The moving carriage of a rodless air cylinder: it holds a magnet stack and bearings around the tube and carries the load. Origin on the tube's axis at mid-length; x along it, y toward the machine plate, z up.

- Inside: rings of 19.9 diameter, held by two 20 x 1 internal circlips with inner faces at x = ±16.9. Thrust 53.9 N.
- Load plates: four M3 screws, 20 along x by 15 across, on top or on the front (-y). Plates may overhang the end blocks, which reach z = 13 and y = -11.
- End blocks stand at x = ±20.5 at the stroke's ends, and the carriage runs on up to 1.45. The tube's fixing rings stand 0.5 out of the blocks, 20 across at the block and 19 at the tip.
- Machine plate at y = 14.
- Underneath: two strips with pegs 2.6 across and 2 long at x = ±6, y = ±8.5. They are 1.1 thick and must clear a rail at z = -13 by 0.4. A magnet 2 x 3 x 2.5 high sits at x = 0, y = 8.5.

3,000 a year.

One outline runs the full length, so I extrude it hollow in 6063, saw it, bore and mill it, and anodise it. It is 38 long, which leaves 1.5 mm to each block, just over the 1.45 run-on. The fixing rings then enter the mouth of the bore and stay 0.65 short of the circlips.

The top lies at z = 14 and the front at y = -12, each 1 mm beyond the blocks, so overhanging plates pass. The back at y = 12 clears the machine plate by 2. The underside at z = -11.5 gives the strips their 0.4 above the rail.

The bore is 20, with 21 mm circlip grooves 1.1 wide. The lip outside each groove is 1.1 mm, ample for 53.9 N.

The M3 holes are 4 mm deep. The front ones break into the bore at their drilled ends, so the bore is finished after them. The threads stop before a screw can reach the rings inside. Peg holes are 2.5, so the pegs press in. The magnet's pocket is 2.6 deep and holds it below the surface.

CAD program (CadQuery, mm):

```python
"""Slider body. Origin in the middle of the bore."""

import math
import cadquery as cq

LEAD_IN, SMALL_LEAD_IN = 0.3, 0.2
M3 = (3, 0.5, 2.5)
DRILL_POINT = 140
GROOVE_Y = 8.5  # from the tube's axis to the middle of either wear strip, and to the sensing magnet
SLIDER_L, SLIDER_W, SLIDER_H, SLIDER_CHAMFER = 38, 24, 25.5, 1
SLIDER_TOP = 14  # tube axis to the upper load face
SLIDER_UNDER = SLIDER_H - SLIDER_TOP
SLIDER_BORE = 20
LOAD_PITCH = (20, 15)  # four M3 in each of the two load faces
LOAD_THREAD_L, LOAD_DRILL_L = 4, 4.8  # a screw meets the thread's end before it can reach a wear ring
CLIP_GROOVE_D, CLIP_GROOVE_W = 21, 1.1  # DIN 472 groove for a 20 mm bore
CLIP_T = 1
SPACER_T = 1.5
BUSH_L = 7.85
STACK_PLAY = 0.05  # between wear ring and spacer, which carry the thrust; the last spacer is picked from strip of 1.3 to 1.7 to leave no more
PEG_PITCH = 12
PEG_HOLE_D = 2.5
PEG_HOLE_L = 2.3
SENSE_L, SENSE_W, SENSE_H = 2, 3, 2.5
SENSE_POCKET_W, SENSE_POCKET_H = SENSE_W + 0.1, SENSE_H + 0.1
MAGNETS, MAGNET_T, YOKE_T = 3, 3, 1.5
POLE_PITCH = MAGNET_T + YOKE_T
STACK_L = MAGNETS * POLE_PITCH + YOKE_T
SPACER_X = STACK_L / 2 + BUSH_L + STACK_PLAY
CLIP_X = SPACER_X + SPACER_T
CLIP_GROOVE_X = CLIP_X + CLIP_T - CLIP_GROOVE_W


def point_length(d):
    return d / 2 / math.tan(math.radians(DRILL_POINT / 2))


def lathe(*points):
    """A half section of (diameter, z) points, ready to revolve about Z."""
    return cq.Workplane("XZ").polyline([(d / 2, z) for d, z in points]).close()


def tapped_hole(size, thread_l, drill_l):
    """A blind tapped hole with its chamfer and drill point, entering at z = 0 toward -Z."""
    d, _, core = size
    section = lathe((0, 0), (d + 2 * SMALL_LEAD_IN, 0), (d, -SMALL_LEAD_IN), (d, -thread_l), (core, -thread_l), (core, -drill_l), (0, -drill_l - point_length(core)))
    return section.revolve(360, (0, 0, 0), (0, 1, 0))


LOAD_HOLES = [(i * LOAD_PITCH[0] / 2, j * LOAD_PITCH[1] / 2) for i in (-1, 1) for j in (-1, 1)]
PEG_HOLES = [(i * PEG_PITCH / 2, j * GROOVE_Y) for i in (-1, 1) for j in (-1, 1)]

slider = (
    cq.Workplane("XY")
    .box(SLIDER_L, SLIDER_W, SLIDER_H)
    .translate((0, 0, SLIDER_TOP - SLIDER_H / 2))
    .edges("|X")
    .chamfer(SLIDER_CHAMFER)
    .faces(">X")
    .workplane(origin=(0, 0, 0))
    .hole(SLIDER_BORE)
    .edges("%CIRCLE")
    .chamfer(LEAD_IN)
)

for x in (-CLIP_GROOVE_X - CLIP_GROOVE_W, CLIP_GROOVE_X):
    slider = slider.cut(cq.Workplane("YZ").workplane(offset=x).circle(CLIP_GROOVE_D / 2).extrude(CLIP_GROOVE_W))

load_hole = tapped_hole(M3, LOAD_THREAD_L, LOAD_DRILL_L)
side_load_hole = load_hole.rotate((0, 0, 0), (1, 0, 0), 90)
for x, v in LOAD_HOLES:
    slider = slider.cut(load_hole.translate((x, v, SLIDER_TOP)))
    slider = slider.cut(side_load_hole.translate((x, -SLIDER_W / 2, v)))

# Underside: peg holes of the wear strips, and the sensing magnet's pocket
slider = (
    slider.faces("<Z")
    .workplane(origin=(0, 0, 0))
    .pushPoints(PEG_HOLES)
    .hole(PEG_HOLE_D, PEG_HOLE_L)
)
slider = slider.cut(
    cq.Workplane("XY", origin=(0, GROOVE_Y, -SLIDER_UNDER))
    .slot2D(SENSE_L + SENSE_POCKET_W, SENSE_POCKET_W)
    .extrude(SENSE_POCKET_H)
)

result = slider
```
